The operator's console is a tall, light box of 2 and 4 mm steel sheet, 1010 mm high. It needs a floor that holds it upright when somebody leans on it: take 200 N, level, at the top, from any side.

Inside, the box is 426 mm wide and 414 mm deep. It stands on concrete that is up to 10 mm out of level. Use four of our usual hollow levelling bolts, M24 x 1.5 with a 32 mm hexagon, each with an M16 anchor through it. The fitter reaches them from behind, through an opening 325 mm wide. A cable gland in the back starts 36 mm above the box's lower edge; keep below it. We build 40 consoles a year.

The sheet box can't take anchors itself, so the floor has to be the stiff, heavy part. It is a plate of 426 x 414 x 25 mm in S235, which fills the box and is welded to its walls. At 34 kg it also puts the weight at the bottom.

The 25 mm gives the M24 levelling bolts a full diameter of thread without nuts below, and stays 11 mm under the gland.

The bolts stand 270 mm apart across and 300 mm front to back. All four lie within the width of the rear opening, with at least 56 mm from hole centre to plate edge for the hexagon and a spanner. The push of 200 N x 1.01 m = 202 N m pulls two anchors with 0.75 kN together at worst. The plate is laser-cut; the threads are drilled, tapped and masked from paint.

The part in CadQuery (millimetres):

```python
"""Console floor."""

import cadquery as cq


def row(pitch, count, centre=0):
    return [centre + pitch * (k - (count - 1) / 2) for k in range(count)]


def grid(xs, ys):
    return [(x, y) for x in xs for y in ys]


FOOT_T = 25
ANCHOR_D = 24
CONSOLE_W = 430
CONSOLE_T = 2
CONSOLE = [(0, 0), (0, 670), (210, 670), (260, 1010), (420, 1010), (420, 0)]
CONSOLE_BACK_T = 4
CONSOLE_ANCHORS = grid(row(270, 2), (60, 360))


half = CONSOLE_W / 2 - CONSOLE_T
depth = CONSOLE[4][0] - CONSOLE_BACK_T - CONSOLE_T

floor = (
    cq.Workplane("XY")
    .box(2 * half, depth, FOOT_T, centered=(True, False, False))
    .translate((0, CONSOLE_T, 0))
)
anchors = (
    cq.Workplane("XY")
    .pushPoints(CONSOLE_ANCHORS)
    .circle(ANCHOR_D / 2)
    .extrude(FOOT_T)
)

result = floor.cut(anchors)
```
